The electrical box of an outdoor mower needs a roof that locks with a key; 300 are built a year. From the front wall's outer face and top edge, the box is 221 mm deep and 600 wide. Its top is level for 106 mm, then falls 32 over the last 115. Separate end plates close the roof 302 mm either side of the centre line. An M6 screw through each holds it to the box's side, and comes out before the roof lifts off. The lock has a 16 mm barrel with flats 13.5 apart, 29 mm behind the front face. Its cam enters a 4 mm slot in the front wall, centred 15.2 down, which rain must not reach. Fans blow air into the box, and some of it must escape at the roof's edges while cuttings stay out. Only hands load it.

One sheet can be roof and rain edge together. I use 2 mm S235, laser-cut and folded three times: at the front lip, the ridge and the rear lip. The folds stiffen the 604 mm span, and the slope sheds water.

Both lips hang 18 mm down. That just covers the cam's slot, whose lower edge is 17.2 mm down. They stand 2.5 mm off the walls, and the sloping part lies about 1 mm above the box, so the fans' air can leave downward behind the rear lip.

The lock's hole is 16.4 mm with flats 13.9 apart, so the barrel can't turn with the key. Edges are broken 0.3 mm before folding, for the coating and for hands.

CAD program (CadQuery, mm):

```python
"""Lid, where it sits on the mower: x runs to the rear, z up, and y = 0 is the centre line.

The front wall's outer face is x = 707, and its top edge is z = 555.
"""

import math
import cadquery as cq

BEND_R = {2: 2, 3: 3.5, 4: 5, 5: 5, 6: 8}  # inside radius on the brake, by thickness
EDGE_BREAK = 0.3  # brushed onto the blanks of plates that are too long for the tumbler, at the bench
BOX_FRONT, BOX_RIDGE, BOX_REAR = 707, 813, 928
BOX_Y = 300
BOX_TOP, BOX_EAVE = 555, 523
LID_T, LID_LIP, LID_GAP = 2, 18, 2.5
LID_Y = BOX_Y + LID_T
LOCK_AT = (736, 0)
LOCK_D = 16
LOCK_FLAT = 13.5
BOX_SLOPE = (BOX_TOP - BOX_EAVE) / (BOX_REAR - BOX_RIDGE)


def lid_line(lip):
    """The lid's underside: lip, flat, slope, lip."""
    front, rear, eave = BOX_FRONT - LID_GAP, BOX_REAR + LID_GAP, BOX_EAVE - LID_GAP * BOX_SLOPE + 1
    return [(front, BOX_TOP - lip), (front, BOX_TOP), (BOX_RIDGE + 1 / BOX_SLOPE, BOX_TOP), (rear, eave), (rear, eave - lip)]


def lid_top(line, t):
    """The corners of the lid's outer face, t outside its underside."""
    angle = math.atan(BOX_SLOPE)
    shifts = [(-t, 0), (-t, t), (t * math.tan(angle / 2), t), (t, t / math.cos(angle) - t * BOX_SLOPE), (t, 0)]
    return [(x + dx, z + dz) for (x, z), (dx, dz) in zip(line, shifts)]


brushed = True

under = lid_line(LID_LIP)
top = lid_top(under, LID_T)
lid = cq.Workplane("XZ").polyline(under + top[::-1]).close().extrude(LID_Y, both=True)

# The bends
for corners, radius in ((under, BEND_R[LID_T]), (top, BEND_R[LID_T] + LID_T)):
    for x, z in corners[1:-1]:
        lid = lid.edges(cq.selectors.NearestToPointSelector((x, 0, z))).fillet(radius)

# The lock's hole, with two flats
lock_plane = cq.Workplane("XY", origin=(*LOCK_AT, BOX_TOP))
lock = lock_plane.circle(LOCK_D / 2 + 0.2).extrude(LID_T).intersect(
    cq.Workplane("XY", origin=(*LOCK_AT, BOX_TOP)).box(
        2 * LOCK_D, LOCK_FLAT + 0.4, LID_T, centered=(True, True, False)
    )
)
lid = lid.cut(lock)

if brushed:
    # The sharp edges along both faces: sides, lips and lock hole, but not those across the thickness
    around_lock = cq.selectors.BoxSelector(
        (LOCK_AT[0] - LOCK_D, LOCK_AT[1] - LOCK_D, BOX_TOP - 1),
        (LOCK_AT[0] + LOCK_D, LOCK_AT[1] + LOCK_D, BOX_TOP + LID_T + 1),
    )
    lid = (
        lid.faces("<Y or >Y").edges()
        .add(lid.faces("-Z").faces("not >Z").edges())
        .add(lid.edges(around_lock))
        .filter(lambda e: abs(e.Length() - LID_T) > 0.01)
        .chamfer(EDGE_BREAK)
    )

result = lid
```
